The screen of an encoder cable has to continue through the motor's plastic socket to a wire inside. This contact does that; the socket is moulded round it. Datum: the socket's underside, heights upward.

- Socket floor from 0 to 2 mm; above it the plug's mouth, 4 mm wide, open at 8 mm. Contact and plug meet 0.9 mm from the mouth's end wall, on a flat blade 2 mm wide and 0.4 mm thick, which may not stand above 7 mm.
- Below the floor a plastic neck reaches -1.8 mm. The wire, 0.7 mm over its insulation, is soldered on below that; there is room down to -5 mm.
- Plugging and unplugging must not push or pull the contact out.
- No more than signal and screen currents, at up to 90 °C.
- 50,000 a year.

The plug asks for a flat blade, so the whole contact can be one flat blank with no bends. I stamp it from 0.4 mm brass C260 and tin it for soldering and against tarnish.

The blade runs from -4 to 6.2 mm. That gives the plug 4.2 mm above the floor and keeps the tip 1.8 mm below the mouth's rim, out of harm's way. Its ends are rounded at R0.6, which takes off the corners but guides the plug's contact only across the blade's width. Across its thickness a plain tip would be a square 0.4 mm edge, on which the contact can catch and scrape. So the tip has a bevel on both faces, 0.1 mm deep and 0.3 mm long, coined in the stamping die; that leaves 0.2 mm at the very end, and 3.9 mm of the blade above the floor at its full thickness.

In the middle of the floor the blade widens to 3.2 mm over a height of 1 mm. These shoulders are buried with 0.5 mm of plastic above and 2.3 mm below, and take the plugging force in both directions; a plain strip would rely on friction.

A 0.9 mm eye at -3 mm holds the stripped wire for soldering and lies clear of the neck.

The part in build123d (millimetres):

```python
"""Shield contact, drawn lying flat: y is the height above the socket's underside, z the thickness."""

from build123d import *

SOCKET_T = 2
SHIELD_W = 2
SHIELD_T = 0.4
SHIELD_TIP = 6.2
SHIELD_TAIL, SHIELD_EYE, SHIELD_ANCHOR = 4, 0.9, (3.2, 1)
BEVEL_DEPTH, BEVEL_L = 0.1, 0.3  # coined on both faces of the tip

with BuildPart() as contact:
    with BuildSketch():
        with Locations((0, -SHIELD_TAIL)):
            RectangleRounded(SHIELD_W, SHIELD_TAIL + SHIELD_TIP, 0.6, align=(Align.CENTER, Align.MIN))
        with Locations((0, SOCKET_T / 2)):  # anchor in the socket's floor
            RectangleRounded(*SHIELD_ANCHOR, 0.2)
        with Locations((0, SHIELD_W / 2 - SHIELD_TAIL)):  # eye for the wire
            Circle(SHIELD_EYE / 2, mode=Mode.SUBTRACT)
    extrude(amount=SHIELD_T)
    for face, way in ((0, 1), (SHIELD_T, -1)):  # bevels that lead the plug's contact onto the blade
        with BuildSketch(Plane.YZ):  # each cut runs on past the tip at the same slope
            Polygon((SHIELD_TIP - BEVEL_L, face), (SHIELD_TIP + BEVEL_L, face), (SHIELD_TIP + BEVEL_L, face + way * 2 * BEVEL_DEPTH), align=None)
        extrude(amount=SHIELD_W / 2, both=True, mode=Mode.SUBTRACT)

result = contact.part
```
